This part ends a cross beam and bolts it to a column, at the top corner of a frame that carries an overhead handling arm. Heights are from the beam's centre line.

- Beam: HE 160 A, 152 deep, welded square to the part.
- Below the beam a bracket deepens the joint; its lower flange meets the part at -211.
- Column: a flange 160 wide, drilled for M16 in pairs 90 apart, at -250, -185, -120, -35, +35 and +115.
- Moment at the corner: up to 12 kN m, pulling the top away from the column.
- The joint is bolted together on site, indoors.
- The column ends 160 above the beam's centre line, and the part should not stand over it.
- Yearly need: 240.

The top bolts pull and the bracket's lower flange pushes, so I take moments about -211. Shared by distance over the upper three rows, 12 kN m puts about 20 kN on the top pair, or 10 kN per M16 bolt.

That pair sits 39 mm above the beam's flange and bends the plate: 19,800 x 39 = 0.77 kN m. In a plate 160 wide and 15 thick that is 129 MPa. At 10 mm it would be 290 MPa, which S235 does not stand.

So it is 15 mm S235, laser-cut with its twelve 17.5 holes and welded to the beam. It is as wide as the column's flange and 430 long, from -280 to +150. That leaves 30 mm below the lowest row and 35 above the highest, and it stays under the column's top.

The part in FreeCAD (millimetres):

```python
"""Knee plate, drawn flat: y = 0 is its lower edge, 280 below the beam's centre line.

KNEE_Z and KNEE_ROWS are heights above the floor, where that centre line lies at 4900.
"""

import FreeCAD as App
import Part
from FreeCAD import Vector

CLEAR = {4: 4.5, 5: 5.5, 6: 6.6, 8: 9, 10: 11, 12: 13.5, 16: 17.5}
H_WIDTH = 160
KNEE_T, KNEE_Z, KNEE_ROWS, BOLT_GAUGE = 15, (4620, 5050), (4650, 4715, 4780, 4865, 4935, 5015), 45


def pierce(plate, d, places, t):
    """Round holes that are cut with a plate's outline."""
    return plate.cut([Part.makeCylinder(d / 2, t, Vector(x, y, 0)) for x, y in places])


piece = Part.makeBox(H_WIDTH, KNEE_Z[1] - KNEE_Z[0], KNEE_T, Vector(-H_WIDTH / 2, 0, 0))
piece = pierce(piece, CLEAR[16], [(s * BOLT_GAUGE, z - KNEE_Z[0]) for z in KNEE_ROWS for s in (-1, 1)], KNEE_T)

result = piece
Part.show(result)
```
